The cable of a cart's front stop button runs back under the frame, past the casters and the battery. It needs protection there from dirt and knocks.

- Cable: 5.6 mm across, pulled in after painting.
- Lengths from the cart's middle, front negative. Three cross tubes, each 100 mm wide, are centred at -1,720, -980 and 980. Their undersides are level, and the protection is welded to them.
- It must reach past the outer faces of the first and last tube.
- It lies against a girder's side face. Two bulkheads on the way leave a passage 18 mm wide from that face and 18 mm down from the tubes' undersides.
- Both ends take rubber bushes with a 10 mm way.
- It must not sag visibly between the welds.
- 40 a year.

One straight steel tube protects the cable along the whole way and can be welded to the frame. I choose 16 x 2 mm in S235. It passes the 18 mm openings, and its 12 mm bore takes end bushes that still leave 10 mm for a 5.6 mm cable.

It is 2,820 long, from -1,780 to 1,040, so each end stands 10 mm clear of a cross tube and a bush can be pushed in. Without bends the cable pulls through easily.

The longest free length is 1,860 mm, between the second and third tube. At 0.69 kg a metre and held at both ends, it sags about 0.5 mm. No further clips are needed, and sawing to length and deburring the ends, so that they don't cut the bushes, are the only work before welding.

CAD program (build123d, mm):

```python
"""Conduit, drawn upright along Z: z = 0 is its front end, 1,780 in front of the cart's middle, and +Z points to the rear."""

from build123d import *

CONDUIT_D, CONDUIT_T, CONDUIT_FROM, CONDUIT_TO = 16, 2, -1780, 1040


def outline(corners):
    """A sketch through corners (x, y), each rounded by its third size if it has one."""
    with BuildSketch() as sketch:
        with BuildLine():
            Polyline(*[corner[:2] for corner in corners], close=True)
        make_face()
        for x, y, *radius in corners:
            if radius:
                fillet(sketch.vertices().sort_by_distance((x, y, 0))[0], radius[0])
    return sketch.sketch


def section(corners):
    return Plane.XZ * outline(corners)


def turned(corners):
    with BuildPart() as piece:
        revolve(section(corners), Axis.Z)
    return piece.part


bore = CONDUIT_D - 2 * CONDUIT_T
outside = CONDUIT_D
thickness = CONDUIT_TO - CONDUIT_FROM

result = turned([(bore / 2, 0), (outside / 2, 0), (outside / 2, thickness), (bore / 2, thickness)])
```
